- One of two walls that join a ceiling robot's base cheeks and carry it.
- Datum: shoulder axis (y up); x = 0 midway between the cheeks, +x to the driven one.
- Cheeks at x ±210: M16 screws at y 135, 185, 235, 285 and 10 mm dowels at y 160, 260, all 100 mm from the axis plane. The −x cheek is aligned at assembly.
- Ceiling at y 300: M16 bolts at x 0, ±150, same plane.
- Side bracket, 116 mm from the axis plane: M16 at (±180; 162, 262) and (±39; 182, 282), 20 mm pins at (±180, 212).
- Connector plate, 104 square, at (−110, 205): M4 at 92 square, 80 square free behind. Earth screw M6 at (−110, 272).
- Top plate, 3.4 thick: ears 20 wide at x ±75 reach 14 mm over the wall, under the ceiling; M4 screws 7 mm in.
- The arm sweeps up to y 112 below.
- Pull 13.1 kN, reversing, 12.3 kN of it from the driven cheek. 60 a year.

The three ceiling bolts don't share the pull of 13.1 kN equally: nearly all of it comes in at the driven cheek, 60 mm beyond the bolt at x 150, and that bolt takes about 13 kN. The load is often reversed and the bolts are sometimes undone, so the M16 threads for ceiling and bracket are steel wire inserts. Their holes are 18.6 mm across. In a 32 mm wall that leaves 6.7 mm on each side, which sets the thickness.

I mill it from 6061 plate and anodise it. The ends square the base, so the 420 mm length is held to ±0.04. The cheek screws have threads 30 mm deep. The dowel holes at the driven end are reamed here; those at the other end wait until that cheek is aligned, and are reamed through it.

The lower edge is at y 124, 12 mm clear of the arm, and arched in the middle. An 80 mm square window with 10 mm corners opens behind the connectors. Two pockets 3.6 mm deep sink the top plate's ears below the ceiling face.

The model, in FreeCAD:

```python
"""Back wall. x and y are as in the brief; z = 0 is the wall's inner face, 84 mm from the axis plane, and z points outward."""

import math
import FreeCAD as App
import Part
from FreeCAD import Vector

PITCH = {4: 0.7, 5: 0.8, 6: 1, 8: 1.25, 10: 1.5, 12: 1.75, 16: 2}
OVERRUN = 0.5  # of a tool past a through hole
DRILL_POINT = 0.3  # height of a 118 degree point, in diameters
LEAD = 0.8
DOWEL_TIGHT = 0.02  # the reamer for the dowel holes made at assembly is undersize, so that an m6 dowel is 0.011 to 0.035 tight and can't walk out
SHEET_T, LID_GAP = 3.42, 0.5  # lids, and the seam round them
LID_SCREW = 4
BASE_TOP = 300
BASE_SPAN = 420
WALL_T = 32
WALL_BOTTOM, ARCH_TOP, ARCH_W, ARCH_BLEND = 124, 152, 314, 80
WALL_SCREW, WALL_SCREW_YS = 16, (285, 235, 185, 135)
WALL_SCREW_GRIP = 26.5
WALL_DOWEL, WALL_DOWEL_L, WALL_DOWEL_YS = 10, 24, (260, 160)
MOUNT_INSERT_OUTER, MOUNT_INSERT_PITCH, MOUNT_INSERT_LENGTH = 18.6, 2, 24  # wire inserts, in DIN 8140 threads EG M16
CEILING_PITCH = 150
MOUNT_OUTER_X, MOUNT_INNER_X, MOUNT_PITCH = 180, 39, 100
MOUNT_OUTER_Y, MOUNT_INNER_Y, MOUNT_PIN, MOUNT_PIN_DEPTH = 212, 232, 20, 20
TOP_EAR_X, TOP_EAR_W, TOP_EAR_REACH = 75, 20, 14  # ears of the top plate
BOARD_X, BOARD_Y, BOARD_WINDOW, BOARD_SCREWS = -110, 205, 80, 92  # connector board
EARTH_Y, EARTH_SCREW = 272, 6  # the base's earth point, on a spot that is left bare

TOP_SEAT = SHEET_T + 0.2
TOP_EAR_SCREW = TOP_EAR_REACH - TOP_EAR_W / 2 + 3
OUT, UP = Vector(0, 0, 1), Vector(0, 1, 0)
LEFT, RIGHT = Vector(-1, 0, 0), Vector(1, 0, 0)


def corners(x, y, centre):
    """Four points on the wall's outer face."""
    return [Vector(centre[0] + i * x, centre[1] + j * y, WALL_T) for i in (-1, 1) for j in (-1, 1)]


def end_points(side, ys):
    """Points halfway through the wall, on its left (-1) or right (1) end."""
    return [Vector(side * BASE_SPAN / 2, y, WALL_T / 2) for y in ys]


def holes(points, facing, kind, d, depth, through=False, lead=0, pitch=0, pilot_depth=0):
    """Tools for like holes, sunk into a face that looks along facing. kind: tap or ream. lead: the chamfer at the mouth."""
    if kind == "tap":
        pitch = pitch or PITCH[d]
        pilot = round(d - pitch + 0.01, 1)
    else:
        pilot = round(d - 0.2, 1)
    if pilot > 13:
        pilot = math.floor(2 * pilot) / 2
    reach = depth + through * (2 * pitch or OVERRUN)
    pilot_depth = pilot_depth or reach + (2 * pitch if kind == "tap" else 1)

    r, core = d / 2, pilot / 2
    mouth = [(0, 0), (r + lead, 0), (r, -lead)] if lead else [(0, 0), (r, 0)]
    section = [*mouth, (r, -reach), (core, -reach), (core, -pilot_depth), (0, -pilot_depth - DRILL_POINT * pilot)]
    outline = Part.makePolygon([Vector(x, 0, z) for x, z in section + section[:1]])
    tool = Part.Face(outline).revolve(Vector(0, 0, 0), Vector(0, 0, 1), 360)
    turn = App.Rotation(Vector(0, 0, 1), facing)
    return [tool.transformed(App.Placement(p, turn).toMatrix()) for p in points]


def wall_outline():
    half = BASE_SPAN / 2
    rise = ARCH_TOP - WALL_BOTTOM
    arch_r = ((ARCH_W / 2) ** 2 + rise ** 2) / (2 * rise)
    arch_y = ARCH_TOP - arch_r
    # the blends touch the wall's bottom edge and the arch
    blend_y = WALL_BOTTOM + ARCH_BLEND
    blend_x = math.sqrt((arch_r + ARCH_BLEND) ** 2 - (blend_y - arch_y) ** 2)
    lean = math.asin(blend_x / (arch_r + ARCH_BLEND))
    foot = Vector(blend_x, WALL_BOTTOM, 0)
    middle = Vector(blend_x - ARCH_BLEND * math.sin(lean / 2), blend_y - ARCH_BLEND * math.cos(lean / 2), 0)
    head = Vector(arch_r * math.sin(lean), arch_y + arch_r * math.cos(lean), 0)
    foot_l, middle_l, head_l = [Vector(-p.x, p.y, 0) for p in (foot, middle, head)]

    points = [foot, Vector(half, WALL_BOTTOM, 0), Vector(half, BASE_TOP, 0),
              Vector(-half, BASE_TOP, 0), Vector(-half, WALL_BOTTOM, 0), foot_l]
    edges = [Part.LineSegment(a, b).toShape() for a, b in zip(points, points[1:])]
    edges += [Part.Arc(foot_l, middle_l, head_l).toShape(),
              Part.Arc(head_l, Vector(0, ARCH_TOP, 0), head).toShape(),
              Part.Arc(head, middle, foot).toShape()]
    return Part.Face(Part.Wire(edges))


def ear_pockets():
    """Where the top plate's ears lie in a wall's top face; they open toward the inside."""
    r = TOP_EAR_W / 2 + LID_GAP
    y = BASE_TOP - TOP_SEAT
    z = TOP_EAR_REACH - TOP_EAR_W / 2
    pockets = []
    for x in (-TOP_EAR_X, TOP_EAR_X):
        a, b = Vector(x - r, y, z), Vector(x - r, y, -r)
        c, d = Vector(x + r, y, -r), Vector(x + r, y, z)
        edges = [Part.LineSegment(a, b).toShape(), Part.LineSegment(b, c).toShape(), Part.LineSegment(c, d).toShape(),
                 Part.Arc(d, Vector(x, y, z + r), a).toShape()]
        pockets.append(Part.Face(Part.Wire(edges)).extrude(Vector(0, TOP_SEAT, 0)))
    return pockets


def board_window():
    window = Part.makeBox(BOARD_WINDOW, BOARD_WINDOW, WALL_T,
                          Vector(BOARD_X - BOARD_WINDOW / 2, BOARD_Y - BOARD_WINDOW / 2, 0))
    return window.makeFillet(10, [e for e in window.Edges if e.BoundBox.ZLength > WALL_T / 2])


wall_holes = [
    # wall inserts
    *holes([*corners(MOUNT_OUTER_X, MOUNT_PITCH / 2, (0, MOUNT_OUTER_Y)), *corners(MOUNT_INNER_X, MOUNT_PITCH / 2, (0, MOUNT_INNER_Y))],
           OUT, "tap", MOUNT_INSERT_OUTER, WALL_T, through=True, pitch=MOUNT_INSERT_PITCH),
    # mounting pins
    *holes([Vector(side * MOUNT_OUTER_X, MOUNT_OUTER_Y, WALL_T) for side in (-1, 1)], OUT, "ream", MOUNT_PIN, MOUNT_PIN_DEPTH, lead=LEAD),
    # ceiling inserts
    *holes([Vector(k * CEILING_PITCH, BASE_TOP, WALL_T / 2) for k in (-1, 0, 1)],
           UP, "tap", MOUNT_INSERT_OUTER, MOUNT_INSERT_LENGTH + 4, pitch=MOUNT_INSERT_PITCH),
    # top screws
    *holes([Vector(side * TOP_EAR_X, BASE_TOP - TOP_SEAT, TOP_EAR_SCREW) for side in (-1, 1)], UP, "tap", LID_SCREW, 10.5),
    # cheek screws
    *holes(end_points(-1, WALL_SCREW_YS), LEFT, "tap", WALL_SCREW, WALL_SCREW_GRIP + 3.5),
    *holes(end_points(1, WALL_SCREW_YS), RIGHT, "tap", WALL_SCREW, WALL_SCREW_GRIP + 3.5),
    # drive dowels
    *holes(end_points(1, WALL_DOWEL_YS), RIGHT, "ream", WALL_DOWEL, WALL_DOWEL_L / 2, lead=0.5),
    # idle dowels: blind holes for half of each dowel, drilled and reamed through the piece that has been trued
    *holes(end_points(-1, WALL_DOWEL_YS), LEFT, "ream", WALL_DOWEL - DOWEL_TIGHT, WALL_DOWEL_L / 2, pilot_depth=WALL_DOWEL_L / 2 + OVERRUN),
]
board_screws = holes(corners(BOARD_SCREWS / 2, BOARD_SCREWS / 2, (BOARD_X, BOARD_Y)), OUT, "tap", LID_SCREW, 10.5)
earth_thread = holes([Vector(BOARD_X, EARTH_Y, WALL_T)], OUT, "tap", EARTH_SCREW, 13.5)

wall = wall_outline().extrude(Vector(0, 0, WALL_T))
wall = wall.cut(ear_pockets())
wall = wall.cut(wall_holes)
wall = wall.cut(board_window())
wall = wall.cut(board_screws + earth_thread)

result = wall
Part.show(result)
```
